Two infrared sensors look ahead from beneath the tray of a delivery robot, and each needs a holder; that makes 400 a year. The sensor has an M18 x 1 barrel, 54 mm long, and weighs 25 g. It is clamped between a 24 mm round nut in front and a hexagon nut behind, 24 mm across flats and 4 mm thick. Its axis is level, points straight ahead and lies 18 mm below the tray's flat underside. Taking the holder's front face as datum, the tray has two 3.4 mm holes 17 mm behind it, 6 mm to each side of the sensor's axis. Drinks get spilled on it, and hands reach under the tray.

With only 25 g to carry, the bracket is sized by the nuts and by handling. It is one piece of 2.28 mm aluminium sheet, bent once to an L: the foot lies under the tray and the upright holds the sensor.

The upright is 28 mm wide, which just covers the hexagon nut's corners, 27.7 mm across, and has an 18.3 mm hole. Its lower corners are rounded to 8 mm because hands pass there, and the part is tumbled for the same reason. Anodising stands up to spills and wiping.

The foot runs back 26 mm, with two 3.4 mm holes for M3 screws. At 17 mm from the front face the screw heads lie behind the hexagon nut. The barrel passes right below them, though, so the bracket has to be screwed on before the sensor goes in. With a flat of the nut uppermost, 3.7 mm remains between nut and foot.

The part in OpenSCAD (millimetres):

```openscad
// Ranger bracket.

$fn = 96;

TRAY_Z = 898;
RANGER_Z = 880;
RANGER_TAB_T = 2.28;
RANGER_TAB_W = 28;
RANGER_TAB_L = 26;
RANGER_TAB_R = 8;
RANGER_SCREWS = [for (x = [-6, 6]) [x, 17]];

t = RANGER_TAB_T;
drop = TRAY_Z - RANGER_Z;
bottom = -drop - RANGER_TAB_W / 2;
eps = 0.01;

// Points of an arc from angle a to angle b.
function arc(centre, r, a, b, steps = 24) =
    [for (i = [0:steps]) centre + r * [cos(a + (b - a) * i / steps), sin(a + (b - a) * i / steps)]];

// The section of a sheet of thickness t, bent square with inside radius r.
module folded(t, r) {
    centre = [t + r, -t - r];
    polygon(concat(
        [[0, bottom]],
        arc(centre, r + t, 180, 90),
        [[RANGER_TAB_L, 0], [RANGER_TAB_L, -t]],
        arc(centre, r, 90, 180),
        [[t, bottom]]
    ));
}

// The bracket seen from the front, with its lower corners rounded.
module outline() {
    hull() {
        for (side = [-1, 1])
            translate([side * (RANGER_TAB_W / 2 - RANGER_TAB_R), bottom + RANGER_TAB_R])
                circle(RANGER_TAB_R);
        translate([-RANGER_TAB_W / 2, -drop])
            square([RANGER_TAB_W, drop + eps]);
    }
}

difference() {
    intersection() {
        rotate([90, 0, 90])
            linear_extrude(RANGER_TAB_W, center = true)
                folded(t, t);
        translate([0, RANGER_TAB_L + eps, 0])
            rotate([90, 0, 0])
                linear_extrude(RANGER_TAB_L + 2 * eps)
                    outline();
    }
    translate([0, 0, -drop])
        rotate([90, 0, 0])
            cylinder(h = 10, d = 18.3, center = true); // M18 sensor barrel
    for (p = RANGER_SCREWS)
        translate(p)
            cylinder(h = 10, d = 3.4, center = true);
}
```
